Under a drone's floor plate run two ribs that carry batteries and payload. Design the bracket that hangs a rib on the thin boom wall above the floor, so that the load does not bend the floor. There are four per aircraft, 400 a year.

Datum: the line where the wall's face meets the floor's upper face, at the bracket's middle. An M5 screw comes down through the 2 mm floor into the rib, 12 mm from the wall. The wall is 1.2 mm thick and has two 4.1 mm rivet holes, 11.5 mm up and 8 mm either side of the middle.

At full thrust the rib pulls down with 380 N. The aircraft works outdoors.

An L does this job, and at 400 a year standard extruded angle is the cheapest L: 6061-T6, 20 x 20 x 3 mm, sawn to 30 mm and drilled in a jig.

The foot's bending decides the wall thickness. The screw pulls 9 mm from the upright's inner face: 380 x 9 = 3,420 N mm on a section of 30 x 3²/6 = 45 mm³, or 76 MPa, against about 240 MPa yield. At 2 mm it would be 190 MPa with the lever at 10 mm, too close for a load that repeats.

The length of 30 mm leaves 7 mm from each rivet's centre to the end. Each rivet carries 190 N in shear. The piece is tumbled and anodised.

The part in FreeCAD (millimetres):

```python
"""Rib hanger."""

import FreeCAD as App
import Part
from FreeCAD import Vector

CLEAR = {3: 3.4, 4: 4.5, 5: 5.5, 6: 6.6}
RIVET_HOLE = 4.1
HANGER, HANGER_SCREW, HANGER_RIVET = (30, 20, 3), 12, (8, 11.5)  # length, leg and wall of the angle that hangs a cradle rib on a boom web

HANGER_HOLES = [Vector(k * HANGER_RIVET[0], 0, HANGER_RIVET[1]) for k in (-1, 1)]


def make_rib_hanger():
    """Its foot is screwed through the floor into a cradle rib, and its upright leg riveted to a boom web."""
    length, leg, wall = HANGER
    corners = [(0, 0), (leg, 0), (leg, wall), (wall, wall), (wall, leg), (0, leg), (0, 0)]
    profile = Part.makePolygon([Vector(-length / 2, y, z) for y, z in corners])
    angle = Part.Face(profile).extrude(Vector(length, 0, 0))
    holes = [Part.makeCylinder(CLEAR[5] / 2, wall, Vector(0, HANGER_SCREW, 0))]
    for hole in HANGER_HOLES:
        holes.append(Part.makeCylinder(RIVET_HOLE / 2, wall, hole, Vector(0, 1, 0)))
    return angle.cut(holes)


result = make_rib_hanger()
Part.show(result)
```
